- Intermediate gear of a micro servo: takes drive from a small pinion and turns the output wheel, about 9:1 across both meshes.
- Datum: the gear's lower face, z up. It turns freely on a fixed steel pin, 1.0 dia.
- Both neighbours share one axis, 5.9 away; 20° teeth.
- Driving pinion: 10 teeth, module 0.3, shift +0.14, tip 3.66, root 2.46; full teeth to z = 1.45.
- Output wheel: 25 teeth, module 0.35, shift +0.04, tip 9.42, root 7.98; z = 1.65 to 5.30.
- End stops: the gear below at z = -0.05, the ceiling at z = 5.40.
- Room round the pin: radius 4.9 up to z = 2.2, then 1.95.
- 33 mN·m at stall, 313 rpm, both ways; play matters; greased.
- 200,000 needed yearly.

Both neighbours sit on one axis, so the gear is a wheel with a pinion on top. The 5.9 mm centres and the given modules suit 29 teeth below and 8 above: 2.9 x 3.125 = 9.06.

The upper mesh decides the strength. The pinion's working radius is 1.43 mm, so stall puts 33 / 1.43 = 23 N on its teeth. The pinion therefore fills the height up to the ceiling, less 0.05 mm of end play. The wheel carries only 7.5 N and is 1.45 mm thick.

Acetal slides well on steel, so the gear runs on its own bore without a bush. The bore is 1.03 mm. More play would open the mesh and be felt at the output, so its core pin is ground to size after the first shots.

The pinion's teeth are bevelled back 0.15 mm at the top. Only the hub can touch the ceiling, which keeps friction at a small radius. The gate lies in a well 0.3 mm deep under the wheel, where its stub rubs on nothing.

The part in CadQuery (millimetres):

```python
"""Third gear."""

import math
import cadquery as cq

BASE_H, MIDDLE_H, COVER_H, TURRET_H = 4.0, 9.3, 5.1, 3.0
FLOOR = 1.0
BOTTOM_SEAM = BASE_H
TOP_SEAM = BOTTOM_SEAM + MIDDLE_H
ROOF = TOP_SEAM + COVER_H
TURRET_TOP = ROOF + TURRET_H
CEILING = TURRET_TOP - FLOOR
DECK_SINK = 0.7  # the case's deck, under the gears, lies this far below the top seam
DECK_TOP = TOP_SEAM - DECK_SINK
LEAD_IN = 0.3
LEAD_IN_W = 0.2
FIT = 0.05  # on the radius: the bevel's cut starts this far inside the root circle and ends this far outside the tips
GEAR_RUN = 0.03
PRESSURE_ANGLE = 20
# module, count, shift, tip_d, root_d
WHEEL_3 = (0.3, 29, -0.12, 9.2, 8.02)
PINION_3 = (0.35, 8, 0.22, 3.68, 2.24)
END_PLAY = 0.05
WHEEL_GAP = 0.3
TOOTH_BEVEL = 0.15
WHEEL_1_T = 0.8
WHEEL_2_T = 0.8
WHEEL_3_T = 1.45
GATE_WELL_X, GATE_WELL_D, GATE_WELL_H = 2.6, 1.2, 0.3  # under each wheel; the gate's stub stays inside it
PIN_D = 1.0
PIN_BOSS_H = 0.15
GEAR_1_Z = DECK_TOP + PIN_BOSS_H + END_PLAY
GEAR_2_Z = GEAR_1_Z + WHEEL_1_T + WHEEL_GAP
GEAR_3_Z = GEAR_2_Z + WHEEL_2_T + WHEEL_GAP


def polar(radius, angle):
    return radius * math.cos(angle), radius * math.sin(angle)


def mouth(diameter):
    """The lead-in of a small bore that runs up from z = 0."""
    return cq.Solid.makeCone(diameter / 2 + LEAD_IN_W, diameter / 2, LEAD_IN)


def gate_well():
    return cq.Solid.makeCone(
        GATE_WELL_D / 2, GATE_WELL_D / 2 - LEAD_IN_W, GATE_WELL_H, pnt=cq.Vector(GATE_WELL_X, 0, 0)
    )


def gear_outline(teeth, tooth_at=None, gap_at=None):
    """Involute teeth whose round roots run smoothly into both flanks, with the middle of a tooth or of a gap at the given angle."""
    module, count, shift, tip_d, root_d = teeth
    alpha, half_pitch = math.radians(PRESSURE_ANGLE), math.pi / count
    base_r = module * count / 2 * math.cos(alpha)
    half_tooth = (math.pi / 2 + 2 * shift * math.tan(alpha)) / count + math.tan(alpha) - alpha  # on the base circle

    def flank(roll):
        return base_r * math.hypot(1, roll), half_tooth - roll + math.atan(roll)

    def root_r(roll):
        """How deep a round root lies that meets the flank at this angle of roll."""
        turn = half_pitch - half_tooth + roll
        return base_r * (1 / math.cos(turn) - math.tan(turn) + roll)

    start = next(k / 1000 for k in range(1000) if root_r(k / 1000) >= root_d / 2)
    end = math.sqrt((tip_d / 2 / base_r) ** 2 - 1)
    points = [flank(start + (end - start) * share) for share in (0, 0.3, 0.5, 0.7, 0.85, 1)]
    first = math.radians(tooth_at if gap_at is None else gap_at + 180 / count)
    outline = cq.Workplane("XY")
    for k in range(count):
        middle = first + 2 * half_pitch * k
        rising = [polar(r, middle - angle) for r, angle in points]
        falling = [polar(r, middle + angle) for r, angle in reversed(points)]
        next_start = polar(points[0][0], middle + 2 * half_pitch - points[0][1])
        outline = (
            outline.spline(rising)
            .threePointArc(polar(tip_d / 2, middle), falling[0])
            .spline(falling)
            .threePointArc(polar(root_d / 2, middle + half_pitch), next_start)
        )
    return outline.close()


def bevelled_pinion(teeth, tooth_at, height):
    """The bevel leads the wheel into mesh, and leaves the hub standing as a thrust face."""
    tip_d, root_d = teeth[3:]
    hub_r, tip_r = root_d / 2 - FIT, tip_d / 2 + FIT
    bevel = (
        cq.Workplane("XZ")
        .polyline([(hub_r, height), (tip_r, height - TOOTH_BEVEL), (tip_r, height)])
        .close()
        .revolve(360, (0, 0, 0), (0, 1, 0))
    )
    return gear_outline(teeth, tooth_at=tooth_at).extrude(height).cut(bevel)


wheel = WHEEL_3
wheel_t = WHEEL_3_T
driven_from = 0
pinion = PINION_3
height = CEILING - END_PLAY - GEAR_3_Z
drives_to = 0
bore = PIN_D + GEAR_RUN

result = (
    gear_outline(wheel, gap_at=driven_from)
    .extrude(wheel_t)
    .union(bevelled_pinion(pinion, drives_to, height - wheel_t).translate((0, 0, wheel_t)))
    .cut(cq.Workplane("XY").circle(bore / 2).extrude(height))
    .cut(cq.Workplane(obj=mouth(bore)))
    .cut(cq.Workplane(obj=gate_well()))
)
```
